- Carries the limit-switch board at one end of a pen plotter's long axis, and is that axis's hard stop.
- Datum: underside of the motor shelf z = 0; inner face of the end wall y = 0, carriage on the +y side; motor axis x = 0.
- Available fixing: two M3 motor screws at x 15.5, y -15.5 and -46.5. Shelf gussets fill the space up to x 11.7.
- End wall: y -10 to 0. Its top is flat at z -11.5 from x 41 to 52, rounded off beyond that to x 60, and higher nearer the motor.
- Board: two M3 holes at x 42.5 and 61.5, y 0.9; its underside at z 6, on loose 6 mm spacers.
- Carriage plate: arrives at z -21.5 to -16.5 and must stop at y 5, where the switch lever still has 0.5 mm left. Push: 40 N.
- Indoors; 50 a year.

The switch and the stop must agree to a fraction of a millimetre, so one piece holds both. It is printed in PETG on its flat top, with leg and lip upward, and needs no support.

- A 4 mm wing lies under the motor shelf and shares two motor screws, so the bracket needs no fixings of its own. It starts at x 12.5, 0.8 clear of the gusset, and passes behind the high part of the wall.
- A leg stands on the wall's top at z -11.5. It keeps the wing from drooping under the board.
- The lip is 5 thick and hangs in front of the wall down to z -21.5. The carriage's 40 N therefore squeezes the lip against the wall and does not bend the wing.
- Leg and lip together are 10 thick under the board's screws, enough for melted-in M3 inserts in holes 6.5 deep.

The part in CadQuery (millimetres):

```python
"""Y switch bracket. Origin under the shelf, in the wall's inner face. Its leg stands on the wall, and its lip stops the carriage."""

import cadquery as cq

M3_CLEAR = 3.4
M3_INSERT_D, M3_INSERT_L = 4, 4  # heat-set inserts
PRINT_GAP = 0.2  # between printed faces that pass each other
BASE_ROD_Z = 22
MOTOR_Y = 236
MOTOR_W = 42.3
MOTOR_HOLES = 31
MOTOR_Z = 55.5  # the motor's mounting face, above the bench
WALL_Y = 205
WALL_T = 10
SHOULDER_Z = 40
SHELF_T = 4
SHELF_Z = MOTOR_Z - SHELF_T
SHELF_END = MOTOR_Y - WALL_Y + MOTOR_W / 2
SEAT_FACE = 5
PLATE_T = 5
RIB_H = 3
KEEL_Z = BASE_ROD_Z + SEAT_FACE
LOWER_Z = KEEL_Z + RIB_H + PLATE_T  # the carriage plate's top, above the bench
BOARD_SCREWS = [(-2.5, 4.9), (16.5, 4.9)]
LEVER_AT = (2, 5.9)
LEVER_RISE = 1.7
CURL_H = 0.9
PRESSED_V = LEVER_AT[1] + LEVER_RISE + CURL_H + 0.5  # at a hard stop the lever still has 0.5 to go
Y_BOARD = (45, -209)
WING_T, WING_ROOT, WING_SIDE, WING_LEG, WING_TIP, WING_KNEE, WING_HEEL = 4, 12.5, 26, 39, 65, -31, -17.5
BUMPER_T = WALL_Y + Y_BOARD[1] + PRESSED_V
SIDES = (-1, 1)

foot = SHOULDER_Z - SHELF_Z
back = -WALL_T - PRINT_GAP

wing = (
    cq.Workplane("XY")
    .polyline([(WING_ROOT, back), (WING_ROOT, -SHELF_END), (WING_SIDE, -SHELF_END), (WING_SIDE, WING_KNEE),
               (WING_TIP, WING_HEEL), (WING_TIP, BUMPER_T), (WING_LEG, BUMPER_T), (WING_LEG, back)])
    .close()
    .extrude(-WING_T)
)
for u, v, radius in [(WING_SIDE, -SHELF_END, 3), (WING_SIDE, WING_KNEE, 2), (WING_TIP, WING_HEEL, 3)]:
    wing = wing.edges(cq.selectors.NearestToPointSelector((u, v, -WING_T / 2))).fillet(radius)
wing = (
    wing
    .pushPoints([(MOTOR_HOLES / 2, WALL_Y - MOTOR_Y + s * MOTOR_HOLES / 2) for s in SIDES])
    .hole(M3_CLEAR)
)

leg = (
    cq.Workplane("XZ")
    .polyline([(WING_LEG, 0), (WING_LEG, foot + 2), (WING_LEG + 2, foot), (WING_TIP, foot), (WING_TIP, 0)])
    .close()
    .extrude(WALL_T / 2)
)

lip = (
    cq.Workplane("XZ")
    .moveTo(WING_LEG, 0)
    .rect(WING_TIP - WING_LEG, LOWER_Z - PLATE_T - SHELF_Z, centered=False)
    .extrude(-BUMPER_T)
)

result = (
    wing.union(leg).union(lip)
    .pushPoints([(Y_BOARD[0] + u, WALL_Y + Y_BOARD[1] + v) for u, v in BOARD_SCREWS])
    .cskHole(M3_INSERT_D, M3_INSERT_D + 2 * 0.2, 90, depth=M3_INSERT_L + 2.5)
)
```
